- Fills the space between a clamping hub and a plain motor shaft, so that the hub grips the shaft by friction alone.
- Hub: bore 19 mm, 20 mm deep with a floor, slit along one side and closed by a single M5 screw.
- Shaft: 14 mm, no key or flat; it enters from the open end and passes right through.
- Torque 1 N m, peak 3.2 N m, reversing thousands of times a day at up to 3,000 rpm.
- The motor is exchanged in the field: the shaft must slide in and out by hand with the screw loose.
- Dry, closed space. 300 a year.

A closed tube would spend much of the screw's force on squeezing itself. One lengthwise slit, 1.5 mm wide, lets the 2.5 mm wall close round the shaft. It is set in line with the hub's own slit, so both close together.

The outside is 18.97 mm, a sliding fit in the hub, and the bore is 14 mm. The length of 20 mm uses the whole depth of the hub. At the peak the shaft's surface has to pass 3.2 N m / 7 mm = 457 N by friction.

C45 is strong enough for this and turns cleanly. The piece is turned and bored in two chuckings and slit last, since an open ring would no longer hold its shape in a chuck. A 0.5 mm chamfer at the open end of the bore leads the shaft in.

CAD program (build123d, mm):

```python
"""Slit bush."""

from build123d import *

BREAK = 0.3
LEAD_IN = 0.5
SLIP = 0.03
HUB_BORE = 19
BUSH_LENGTH = 20
SLIT = 1.5
MOTOR_SHAFT_D = 14


def profile(outside, inside=None):
    """A turned piece's outside and inside, front to rear, from corners (diameter, z) or (diameter, z, chamfer)."""
    inside = inside or [(0, outside[0][1]), (0, outside[-1][1])]
    loop, sides = outside + inside[::-1], ([], [])
    for k, corner in enumerate(loop):
        here, points = Vector(corner[0] / 2, corner[1]), []
        for other in (loop[k - 1], loop[(k + 1) % len(loop)]) if len(corner) == 3 else ():
            point = here + (Vector(other[0] / 2, other[1]) - here).normalized() * corner[2]
            points.append((round(2 * point.X, 3), round(point.Y, 3)))
        sides[k >= len(outside)].extend(points or [corner])
    return sides[0], sides[1][::-1]


def half_section(outside, inside):
    with BuildSketch(Plane.XZ) as section:
        with BuildLine():
            Polyline([(d / 2, z) for d, z in outside + inside[::-1]], close=True)
        make_face()
    return section.sketch


def slit_bush_profile():
    return profile([(HUB_BORE - SLIP, 0, LEAD_IN), (HUB_BORE - SLIP, BUSH_LENGTH, BREAK)], [(MOTOR_SHAFT_D, 0), (MOTOR_SHAFT_D, BUSH_LENGTH, LEAD_IN)])


with BuildPart() as bush:
    revolve(half_section(*slit_bush_profile()), Axis.Z)
    Box(HUB_BORE, SLIT, BUSH_LENGTH, align=(Align.MIN, Align.CENTER, Align.MIN), mode=Mode.SUBTRACT)

result = bush.part
```
